This part carries everything in a small servo claw. Datum: midway between the two crank axes, X to the jaws, Y to the idler.

- Servo below: shaft at (0, -13.75), with a 10.5 mm boss reaching 0.9 mm above the plate's underside.
- Servo posts, 6 mm with M3 threads: (±5, 0) and (±5, -48.5).
- Idler post: 3.05 mm shank at (0, 13.75), under a 9 mm spacer. The gears need their centres within 0.15 mm.
- Guide bushes: 5.63 mm spigots, pressed in at (19, ±5.3).
- Wrist brackets on both faces: M3 screws at (-19.3, ±5.9). Stay ahead of x = -28.

One 2.5 mm ply of each finger swings in your plane. Its heel, 4.5 mm in radius, rides 31 mm from the crank axes, from 1.3° to 65.5° outward of X.

The servo gives up to 1.47 N m; each guide pivot is pulled with 129 N. Dry classrooms, 20,000 a year, and every gram counts.

Everything lies in one plane, so this is a flat blank. At 20,000 a year a die pays, and 6061-T6 keeps it light. It is 2.5 mm thick, like the finger ply beside it.

The servo's pilot is 10.6 mm. It is reamed together with the 3.1 mm idler hole and the 5.6 mm bush holes, so one jig sets the gear centres. The pilot has its lead-in below, where the boss enters; the others have theirs above.

The arm over the servo is 16 mm wide. At full opening the heel's centre is at x = 12.9, which leaves 12.9 - 4.5 - 8 = 0.4 mm. A wider arm would soon touch.

A 7.5 × 23 mm window saves about 1 g and leaves two 4.25 mm legs. If the outer posts took the whole torque against the pilot, they would carry 1470 / 34.75 = 42 N, and the legs would see under 40 MPa.

The tail ends at x = -23.5. An 8 mm and a 4 mm hole lie on the centreline.

The part in CadQuery (millimetres):

```python
"""Base plate."""

import math
import cadquery as cq

GEAR_CENTRES = 27.5
GEAR_Y = GEAR_CENTRES / 2
GUIDE_X, GUIDE_Y = 19, 5.3
PLATE = 2.5
SCREW_HOLE = 3.4
EDGE = 0.3  # lead-in chamfers
CORNER_R = 0.8
RIM_R = 0.3  # the blanks' edges, rolled over by die and tumbler
BASE_NOSE_X, BASE_END_Y = 24, 7.5
BASE_TAIL_X = -23.5  # between the brackets
BASE_LOBE_X, BASE_LOBE_Y = 4, 18.5  # under the idler
BASE_CORNER_R = 1.2
ARM_HALF, ARM_ROOT_Y, ARM_END_Y, ARM_CORNER_R = 8, -20.5, -51.5, 2.5
WINDOW_WIDTH, WINDOW_END_Y = 7.5, -45
WINDOW_START_Y = -22  # under the driven crank
SERVO_PILOT = 10.6  # for the 10.5 boss round the MG996R's shaft; reamed with the pivots, it fixes the gear centres
SPACER_HOLE, IDLER_HOLE = 5.6, 3.1  # reamed, for the spacers' spigots and the idler screw's shank
FRONT_HOLE, FRONT_HOLE_X = 8, 12.5
REAR_HOLE, REAR_HOLE_X = 4, -11.5
BRACKET_SCREW_X, BRACKET_SCREW_Y = -19.3, 5.9
SERVO_LENGTH = 40.7
SERVO_WIDTH = 19.7
SERVO_NEAR_END = SERVO_WIDTH / 2
SERVO_MIDDLE = SERVO_NEAR_END - SERVO_LENGTH / 2
EAR_PITCH = 48.5
EAR_GAUGE = 10
RIGHT, LEFT = -1, 1  # the driven side and the idler's
SIDES = (RIGHT, LEFT)
GEAR_AT = {s: (0, s * GEAR_Y) for s in SIDES}
GUIDE_AT = {s: (GUIDE_X, s * GUIDE_Y) for s in SIDES}
BASE_BORES = {**{at: SPACER_HOLE for at in GUIDE_AT.values()}, GEAR_AT[LEFT]: IDLER_HOLE, GEAR_AT[RIGHT]: SERVO_PILOT}
BRACKET_SCREWS = [(BRACKET_SCREW_X, s * BRACKET_SCREW_Y) for s in SIDES]
CORNERS = [(i, j) for j in (-1, 1) for i in (-1, 1)]
EAR_HOLES = [(i * EAR_GAUGE / 2, SERVO_MIDDLE + j * EAR_PITCH / 2) for i, j in CORNERS]
PILLARS = [(x, y - GEAR_Y) for x, y in EAR_HOLES]


def mouths(part, face, places):
    """The rims of the holes at these places, on one face."""
    circles = part.faces(face).edges("%CIRCLE")
    return circles.filter(lambda e: any(math.dist((e.Center().x, e.Center().y), at) < 0.01 for at in places))


arm_end = [(-ARM_HALF, ARM_END_Y), (ARM_HALF, ARM_END_Y)]
body = [(ARM_HALF, ARM_ROOT_Y), (BASE_NOSE_X, -BASE_END_Y), (BASE_NOSE_X, BASE_END_Y), (BASE_LOBE_X, BASE_LOBE_Y),
        (-BASE_LOBE_X, BASE_LOBE_Y), (BASE_TAIL_X, BASE_END_Y), (BASE_TAIL_X, -BASE_END_Y), (-ARM_HALF, ARM_ROOT_Y)]
window = (
    cq.Workplane("XY", origin=(0, (WINDOW_START_Y + WINDOW_END_Y) / 2, 0))
    .rect(WINDOW_WIDTH, WINDOW_START_Y - WINDOW_END_Y)
    .extrude(PLATE)
    .edges("|Z")
    .fillet(CORNER_R)
)
plate = (
    cq.Workplane("XY")
    .polyline(arm_end + body)
    .close()
    .extrude(PLATE)
    .edges("|Z").edges("not <Y")
    .fillet(BASE_CORNER_R)
    .edges("|Z").edges("<Y")
    .fillet(ARM_CORNER_R)
    .cut(window)
    .faces("|Z").edges()
    .fillet(RIM_R)
)
plate = (
    plate.faces(">Z").workplane(origin=(0, 0, 0))
    .pushPoints([(FRONT_HOLE_X, 0)])
    .hole(FRONT_HOLE)
    .pushPoints([(REAR_HOLE_X, 0)])
    .hole(REAR_HOLE)
    .pushPoints(PILLARS + BRACKET_SCREWS)
    .hole(SCREW_HOLE)
)
for at, diameter in BASE_BORES.items():
    plate = plate.pushPoints([at]).hole(diameter)
plate = mouths(plate, ">Z", [*GUIDE_AT.values(), GEAR_AT[LEFT]]).chamfer(EDGE)
plate = mouths(plate, "<Z", [GEAR_AT[RIGHT]]).chamfer(EDGE)

result = plate
```
